A robot's torso rolls and pitches on two axes that cross in one point. This part joins them, and that point is the datum.

- Below: a fork with its roll pins along x. Above: a saddle with its pitch pins along y.
- In both, the inner faces of the cheeks are at ±26 mm. The fixed pins are 12 mm thick and reach in to 16 mm from the centre.
- Each pin runs in a drawn needle cup, 16 mm outside and 10 mm wide. A 1 mm thrust washer, 24 mm across, lies at each cheek.
- The supply cable for both legs, about 8 mm thick, runs vertically through the centre and sways. No pin may touch it. With the torso upright, the saddle grips it 42 mm above the centre and 11 mm behind, and takes it along as the torso tilts.
- Travel: roll ±30°, pitch from 15° back to 70° forward.
- Load along the torso: up to 9.7 kN in a full bow, mostly from the rods that tilt it.
- Output: 100 a year.

A solid cross would block the cable, so I make a ring: 49.76 mm square, 24 mm thick, with a 26 mm hole. It is milled from 7075-T6 on both faces and then bored from its four sides.

The width follows from the cheeks. Between ±26 mm, less a 1 mm washer on each side, the cross keeps 0.12 mm of play at each end.

The four needle seats are blind and 10 mm deep. That leaves 1.9 mm of metal between seat and cable hole, and the pins end 1.1 mm short of the floor, so no pin can reach the cable. The ring itself does: in a full bow the cable bends over the upper front edge of the hole, which would wear through the insulation if it were sharp. So I round both edges of the hole to a 2 mm radius, which still leaves the seats their full walls. Seats are bored 0.025 mm under size, with a chamfer at the mouth for pressing.

The pitch axis shares 9.7 kN between two bearings, so about 4.9 kN presses on each of its seats; I would check that against the cups' static rating. In a full bow the roll axis takes about 9.1 kN of it endways, on one thrust washer, which needs a load test. The 24 mm thickness leaves 4 mm of wall above and below it. The corners have a 14 mm radius.

The part in CadQuery (millimetres):

```python
"""Waist cross. A ring, so that the legs' supply passes through the middle of both axes."""

import cadquery as cq

CUP_PRESS = 0.025
LEAD_IN = 0.4

NEEDLE_D = 16
NEEDLE_WIDE = 10
CROSS_SIDE = 24.88

cross = (
    cq.Workplane("XY")
    .box(2 * CROSS_SIDE, 2 * CROSS_SIDE, 24)
    .edges("|Z")
    .fillet(14)
    .cut(cq.Workplane("XY").circle(26 / 2).extrude(12, both=True))
    .edges(cq.selectors.RadiusNthSelector(0))
    .fillet(2)  # both edges of the hole, since the cable bends over them
)

for plane in ("YZ", "XZ"):
    for way in (1, -1):
        cross = cross.cut(
            cq.Workplane(plane)
            .workplane(offset=way * CROSS_SIDE)
            .circle((NEEDLE_D - CUP_PRESS) / 2)
            .extrude(-way * NEEDLE_WIDE)  # blind, so that no pin reaches the cable
        )

# The chamfer at the mouth of a bore into which something is pressed.
cross = cross.faces(">X or <X or >Y or <Y").edges("%CIRCLE").chamfer(LEAD_IN)

result = cross
```
